At the top of an outdoor fuse cutout, an arm reaches out from the insulator and carries the contact that holds the fuse holder. A copper strap on it takes the current. Datum: the insulator's axis and the seat under the arm.

- Seat: 64 mm across, four M6 screws on a 48 mm circle.
- Contact and hood: two M8 bolts, 181 and 205 mm out, with 18 mm washers underneath. From 166 mm out, the hood's sides hang 46 mm apart.
- Side jaws: two M4 screws, 13 mm apart and 44 mm below the seat, on an upright face 242 mm out. Their 40 mm wide spring needs backing.
- Guide hooks: 8 mm rod across the same face, 72 mm below the seat.
- The contact pushes up with 80 N, 303 mm out. The arm may lift 2 mm there.
- A pull of 250 N, outward and down at 45 degrees, 296 mm out on the hooks, must bend nothing.
- Decades of weather; 2,400 a year.

Stiffness sets the thickness here, because the contact loses force as the arm lifts. A bar of 44 x 8 mm lifts about 1.3 mm at the contact under 80 N. At 6 mm thick it would be about 3 mm, over the limit.

Strength follows. The pull's downward part, 177 N on 272 mm, is 48 N·m at the front seat screw. The 399 mm³ left there sees 121 MPa, against a yield of 355 for S355.

The width of 44 mm backs the jaw spring and leaves 1 mm a side inside the hood. A round pad of 64 mm covers the seat.

One bend turns the bar down to form the upright face, so no second piece is needed. Its inside radius of 18 mm, 2.25 thicknesses, starts 216 mm out, and the outer bolt's washer ends at 214 and lies flat. The leg ends 78 mm below the seat, just past the hook rod.

The blank is laser-cut and bent, and its holes are drilled in a jig afterwards, so that bending can't shift them. Galvanising follows once the hooks are welded on.

The part in build123d (millimetres):

```python
"""Upper arm."""

from build123d import *

PAD_D = 64
PAD_CIRCLE = 48
CLEAR = {4: 4.5, 6: 6.6, 8: 9}  # ISO 273, medium
ARM_T = 8
ARM_W = 44
ARM_R = 18
LEG_X = 242
HOOD_BOLTS = (181, 205)
JAW_Z = -44
JAW_SCREW_Y = 6.5
HOOK_Z = -72
UP = (Align.CENTER, Align.CENTER, Align.MIN)
SIDES = -1, 1
ARM_PATH = [(0, ARM_T / 2), (LEG_X - ARM_T / 2, ARM_T / 2), (LEG_X - ARM_T / 2, HOOK_Z - 6)]


def strip(path, thick, width, radii, plane=Plane.XZ):
    """Sheet bent along a centre line, with one inside radius for each corner."""
    with BuildPart() as sheet:
        with BuildSketch(plane):
            with BuildLine():
                FilletPolyline(path, radius=[r + thick / 2 for r in radii])
            trace(line_width=thick)
        extrude(amount=width / 2, both=True)
    return sheet.part


def arm(flat_bar, bolts):
    with BuildPart() as bar:
        add(flat_bar)
        Cylinder(PAD_D / 2, ARM_T, align=UP)
        with PolarLocations(PAD_CIRCLE / 2, 4):
            Hole(CLEAR[6] / 2)
        with Locations([(x, 0) for x in bolts]):
            Hole(CLEAR[8] / 2)
    return bar.part


with BuildPart() as bar:
    add(arm(strip(ARM_PATH, ARM_T, ARM_W, [ARM_R]), HOOD_BOLTS))
    with Locations(Plane.YZ.offset(LEG_X)), Locations([(s * JAW_SCREW_Y, JAW_Z) for s in SIDES]):
        Hole(CLEAR[4] / 2, ARM_T)

result = bar.part
```
